An outdoor fuse cutout for 36 kV carries its live parts on two insulating posts, and the same piece serves in both, so 4,000 are needed a year. One end is grouted into an earthed iron socket, 31 mm deep and 90 mm across at the mouth, and the other into a live iron socket, 24 mm deep and 74 mm across. Both sockets widen inward by 2° a side, and their floors lie 420 mm apart with about 3 mm of grout on each. A conductor can pull sideways with 500 N, 426 mm from the earthed socket's floor, and between the two irons there must be at least 320 mm of air and 720 mm of surface path, in rain and dirt for years.

Air, surface path and bending set this shape. Porcelain stands weather and surface currents; the blank is extruded, turned green, glazed and fired.

The piece is 414 mm long, which leaves 420 − 31 − 24 = 365 mm of air between the irons. Ten sheds, reaching alternately 27.5 and 23 mm from the core, and a rib under each give an estimated 840 mm of surface path. Shrinkage that is 3 % off still leaves over 800 mm.

The core is 76 mm thick at the earthed end. At that socket's mouth the pull gives 500 × 395 / (π × 76³ / 32) = 4.6 N/mm², low for porcelain. Bending falls toward the live end, so the core tapers to 65 mm.

Grout fills 7 mm round one end and 4.5 mm round the other, so the diameters need no fit. The length must be held closer, as the beds are only 3 mm. A rounded groove about 2 mm deep near each end keys into the grout.

CAD program (CadQuery, mm):

```python
"""Insulator, standing on its earthed end; z = 0 is 6 mm below the floor of the earthed socket."""

import cadquery as cq

POST_H = 432
CORE_D, NECK_D, NECK_Z, BED, FLOOR = 76, 65, 356, 3, 6  # cement bed and socket floor
KEY_Z = 10
KEY_W = 9
KEY_DEPTH = 2.5
SHEDS, SHED_Z, SHED_PITCH, SHED_REACH, SHED_RIM, SHED_ROOT = 10, 86, 29.5, (27.5, 23), 7.5, 10
DRIP_IN, DRIP_RIB = 13, [(-4.5, -4.6, 2), (-2.5, -8.5, 2.5), (2.5, -8.5, 2.5), (4.5, -4.2, 2)]  # a rib under each shed brings the creepage over 800


def outline(*corners):
    """Polygon of corners (x, y) or (x, y, radius)."""
    points = [c[:2] for c in corners]
    shape = cq.Sketch().polygon([*points, points[0]])
    for x, y, radius in (c for c in corners if len(c) == 3):
        shape.vertices(cq.selectors.NearestToPointSelector((x, y, 0))).fillet(radius).reset()
    return shape


def keyed_end(d, z, inward=1):
    """Corners of the porcelain's grooved end, from the axis outward."""
    corners = ((d / 2, 0, 2), (d / 2, KEY_Z - KEY_W / 2, 3), (d / 2 - KEY_DEPTH, KEY_Z, 4), (d / 2, KEY_Z + KEY_W / 2, 3))
    return [(0, z)] + [(r, z + inward * rise, radius) for r, rise, radius in corners]


bottom, top = FLOOR + BED, POST_H - FLOOR - BED
half = outline(*keyed_end(CORE_D, bottom), (CORE_D / 2, SHED_Z), (NECK_D / 2, NECK_Z), *keyed_end(NECK_D, top, -1)[::-1])
for i in range(SHEDS):
    z = SHED_Z + i * SHED_PITCH
    core = (CORE_D + (NECK_D - CORE_D) * (z - SHED_Z) / (NECK_Z - SHED_Z)) / 2
    reach = SHED_REACH[i % 2]
    lip = 0 if i % 2 else 2  # the large sheds have a raised rim
    rib = [(reach - DRIP_IN + x, y, radius) for x, y, radius in DRIP_RIB]
    shed = outline((-2, -SHED_ROOT / 2), *rib, (reach, -SHED_RIM / 2, 3.6), (reach, SHED_RIM / 2 + lip, 3.6),
                   *([(reach - 6, SHED_RIM / 2 + lip, 4), (reach - 10, SHED_RIM / 2, 6)] if lip else []), (-2, SHED_ROOT / 2))
    half.push([(core, z)]).face(shed).reset().clean()
    root = cq.selectors.BoxSelector((core - 1, z - SHED_ROOT, -1), (core + 1, z + SHED_ROOT, 1))
    half.vertices(root).fillet(3).reset()

result = cq.Workplane("XZ").placeSketch(half).revolve(360, (0, 0, 0), (0, 1, 0))
```
